Front half of an underwater vehicle's dry hull, 220 mm outside. Stations run aft from the nose seam, angles from the top.

- Sea water at 3.0 MPa; 60 a year.
- Nose: 206 mm bore, reaching from −38 to 0; it widens from −16.7 and is 208.8 mm from −12.7 on. Ten M5 screws at −8, every 36° from 18°; 4 mm locating pin on top at −6.
- Rear hull: meets at 371, its 205.9 mm spigot entering 28 mm. Eight M6 × 25 bolts on a 237 mm circle, every 45° from 22.5°, their heads on this side; 5 mm dowel at 180° on that circle.
- M6 fittings on 16 mm feet: at 73, ±31° and 180°; at 233, 180°; at 287, 0°, 180° and ±31°.
- M6 lifting points at 233, ±90°.
- M5 ballast screws at 233, ±5.5° and ±16.5°.
- Leak probe: M3 in the front rim, 96 mm below the axis.
- Equipment needs a clear bore of 182 mm aft of 7, and of 176 mm ahead of it.

Pressure and a wet thread are the two risks. Thick seamless 6061-T6 tube, turned, gives both wall and flange without a casting tool.

The wall is 7 mm: 3.0 × 110 / 7 = 47 MPa. It is too thin for a blind M6, so three ring frames, 14 mm wide and bored to 182, stand at 73, 233 and 287. They leave 4.4 mm under the deepest drill point, and no fitting opens the hull.

The front spigot is bored only to 176 mm, because it holds the nose's ten blind M5 threads. Ahead of them lie two O-ring grooves, 2.7 deep and 4.8 wide. The rear mouth opens to 208.8 mm at 20°, so that it slides over the rear hull's O-rings.

The flange swells to 254 mm on a long cone. Pockets 16 mm wide sink the bolt heads into it and leave 13 mm of metal under each.

The part in CadQuery (millimetres):

```python
"""Fore hull. y runs aft from the vehicle's nose tip, so the nose seam, station 0, lies at y = 183; z is up, and angles count from the top toward +x."""

import math
import cadquery as cq

PITCH = {3: 0.5, 5: 0.8, 6: 1.0}
CLEAR = {6: 6.6}
DRILL_POINT = 0.3  # height of a 118 degree point, in diameters
EDGE_BREAK = 0.3  # on the turned outer edges at both seams; the pockets' milled rims are drawn sharp and get the same


def drilling(d, depth, tap=0, tap_depth=0, seat=0, seat_depth=0, ream=0):
    """The room that a hole takes, from its mouth toward -z."""
    steps = [(seat / 2, seat_depth), (tap / 2, tap_depth), (ream / 2, depth - 0.5), (d / 2, depth)]
    points, top = [(0, 0)], 0
    for radius, bottom in steps:
        if radius:
            points += [(radius, -top), (radius, -bottom)]
            top = bottom
    points.append((0, -depth - DRILL_POINT * d))
    return cq.Workplane("XZ").polyline(points).close().revolve(360, (0, 0, 0), (0, 1, 0)).val()


def tapped(size, length, **more):
    """A thread for a screw that reaches `length` below the mouth."""
    pitch = PITCH[size]
    return drilling(size - pitch, round(length + 3.1 * pitch, 1), size, round(length + 1.55 * pitch, 2), **more)


def clearance(size, wall):
    return drilling(CLEAR[size], wall + 1)


def radial(angle, y, r):
    """A place round the y axis, its z pointing outward."""
    return cq.Location((0, 0, 0), (0, 1, 0), angle) * cq.Location((0, y, r))


def polar(angle, y, r):
    return r * math.sin(math.radians(angle)), y, r * math.cos(math.radians(angle))


def fore(x, y, z):
    return cq.Location((x, y, z), (1, 0, 0), 90)


def aft(x, y, z):
    return cq.Location((x, y, z), (1, 0, 0), -90)


def evenly(count, first=0):
    return [first + 360 * k / count for k in range(count)]


SIDES = (1, -1)
HULL_R = 110
BORE_R = 103  # 206 H8; the 7 mm wall is rated to 300 m
RIB_R, RIB_W = 91, 14  # ring frames, which leave 4 round and under the blind screws
JOINT_R, RAMP_L = 88, 8  # bore under the radial screws, and the ramp that leads the equipment's front ring into it
SPIGOT_R = BORE_R - 0.065  # 206 f7 once both faces are hard anodised
LEAD_R, LEAD_L = 1.1, 3  # lead-in at a spigot's tip
MOUTH_R, MOUTH_L = BORE_R + 1.4, 4  # 20 degree lead-in, which opens 0.6 clear of a seated O-ring
LAND_R, LAND_L = MOUTH_R - 0.08, 11.5  # as wide at the radial screws, so that their holes can't nick the O-rings
GROOVE_R, GROOVE_W, GROOVE_AT = BORE_R - 2.8, 4.8, (5, 13.5)  # from the spigot's tip; a 196.4 x 3.53 ring is stretched 2% and squeezed 20%
NOSE_SEAM, FLANGE_SEAM = 183, 554
LONG_SPIGOT = 38
FORE_TIP = NOSE_SEAM - LONG_SPIGOT
JOINT_ANGLES, JOINT_EDGE = evenly(10, 18), 8
NOSE_SCREWS = [radial(a, NOSE_SEAM - JOINT_EDGE, LAND_R) for a in JOINT_ANGLES]
JOINT_THREAD = tapped(5, 8.4)
CLOCK_EDGE = 6
CLOCK_HOLE = drilling(3.8, 6.5, ream=4)
NOSE_CLOCK = radial(0, NOSE_SEAM - CLOCK_EDGE, LAND_R)
FLANGE_R = 127
FLANGE_TOE = 502
FLANGE_SHOULDER = 540
BOLT_R, BOLT_SEAT = 118.5, 541
BOLT_ANGLES = evenly(8, 22.5)
BOLT_X, _, BOLT_Z = polar(BOLT_ANGLES[0], 0, BOLT_R)
POCKET_W, POCKET_ROUND, POCKET_FLOOR = 16, 3, BOLT_Z - 5.5  # for the bolts' heads, a pair to each side of the hull
POCKET_L = BOLT_SEAT - FLANGE_TOE + POCKET_ROUND
DOWEL_AT = polar(180, FLANGE_SEAM, BOLT_R)  # clocks the two hulls
DOWEL_HOLE = drilling(4.8, 9, ream=5)
RAIL_RIB, BRIDLE_RIB, CUP_RIB = FORE_RIBS = (256, 416, 470)
SEAT_R, SEAT_D = HULL_R - 1, 16.5  # spot faces under spacers, posts and cups
RIB_M6 = tapped(6, 10, seat=SEAT_D, seat_depth=HULL_R - SEAT_R)
POST_ANGLE = 31
POST_SEATS = [radial(side * POST_ANGLE, y, HULL_R) for y in (RAIL_RIB, CUP_RIB) for side in SIDES]
CUP_SEATS = [radial(a, CUP_RIB, HULL_R) for a in (0, 180)]
RAIL_SEATS = [radial(180, y, HULL_R) for y in (RAIL_RIB, BRIDLE_RIB)]
BRIDLE_SEATS = [radial(side * 90, BRIDLE_RIB, HULL_R) for side in SIDES]  # blanked points; with a lifting eye on the rear hull they take a bridle that lifts the vehicle level
BRIDLE_HOLE = tapped(6, 9, seat=11, seat_depth=3)
PROBE_R = 96
FORE_PROBE = fore(0, FORE_TIP, -PROBE_R)
PROBE_HOLE = tapped(3, 5)


def bays(start, ribs, end):
    """The stretches of thin wall between ring frames."""
    edges = [start, *(y + side * RIB_W / 2 for y in ribs for side in (-1, 1)), end]
    return list(zip(edges[::2], edges[1::2]))


FORE_OUTER = [
    (SPIGOT_R - LEAD_R, FORE_TIP),
    (SPIGOT_R, FORE_TIP + LEAD_L),
    (SPIGOT_R, NOSE_SEAM - LAND_L - 1.4),
    (LAND_R, NOSE_SEAM - LAND_L),
    (LAND_R, NOSE_SEAM),
    (HULL_R - EDGE_BREAK, NOSE_SEAM),
    (HULL_R, NOSE_SEAM + EDGE_BREAK),
    (HULL_R, FLANGE_TOE),
    (FLANGE_R, FLANGE_SHOULDER),
    (FLANGE_R, FLANGE_SEAM - EDGE_BREAK),
    (FLANGE_R - EDGE_BREAK, FLANGE_SEAM),
]
*FORE_BAYS, FORE_MOUTH = bays(NOSE_SEAM + 7, FORE_RIBS, FLANGE_SEAM)
FORE_INNER = [
    (JOINT_R, FORE_TIP),
    (JOINT_R, FORE_BAYS[0][0] - RAMP_L),
    (RIB_R, FORE_BAYS[0][0]),
    (RIB_R, FORE_MOUTH[0]),
    (BORE_R, FORE_MOUTH[0]),
    (BORE_R, FLANGE_SEAM - MOUTH_L),
    (MOUTH_R, FLANGE_SEAM),
]
TRIM_ANGLE = 11
DECK_TRIMS = [radial((k - 1.5) * TRIM_ANGLE, BRIDLE_RIB, HULL_R) for k in range(4)]


def turned(points):
    """A closed (radius, y) profile turned round the y axis."""
    return cq.Workplane("XY").polyline(points).close().revolve(360, (0, 0, 0), (0, 1, 0))


def band(r0, r1, s0, s1):
    return [(r0, s0), (r1, s0), (r1, s1), (r0, s1)]


FORE_HOLES = [
    (JOINT_THREAD, NOSE_SCREWS),
    (CLOCK_HOLE, [NOSE_CLOCK]),
    (RIB_M6, POST_SEATS + CUP_SEATS + RAIL_SEATS),
    (BRIDLE_HOLE, BRIDLE_SEATS),
    (PROBE_HOLE, [FORE_PROBE]),
    (tapped(5, 10.3), DECK_TRIMS),
    (DOWEL_HOLE, [aft(*DOWEL_AT)]),
    (clearance(6, FLANGE_SEAM - BOLT_SEAT), [aft(*polar(a, FLANGE_SEAM, BOLT_R)) for a in BOLT_ANGLES]),
]

hull = turned(FORE_OUTER + FORE_INNER[::-1])
for start, end in FORE_BAYS:
    hull = hull.cut(turned(band(RIB_R - 1, BORE_R, start, end)))
for at in GROOVE_AT:
    hull = hull.cut(turned(band(GROOVE_R, BORE_R + 1, FORE_TIP + at, FORE_TIP + at + GROOVE_W)))

for hole, places in FORE_HOLES:
    hull = hull.cut(cq.Compound.makeCompound([hole.moved(place) for place in places]))

pockets = (
    cq.Workplane("XY", origin=(0, BOLT_SEAT - POCKET_L / 2, POCKET_FLOOR))
    .pushPoints([(side * BOLT_X, 0) for side in SIDES])
    .rect(POCKET_W, POCKET_L)
    .extrude(FLANGE_R - POCKET_FLOOR)
    .edges("|Z")
    .fillet(POCKET_ROUND)
)
for a in evenly(4):
    hull = hull.cut(pockets.rotate((0, 0, 0), (0, 1, 0), a))

result = hull
```
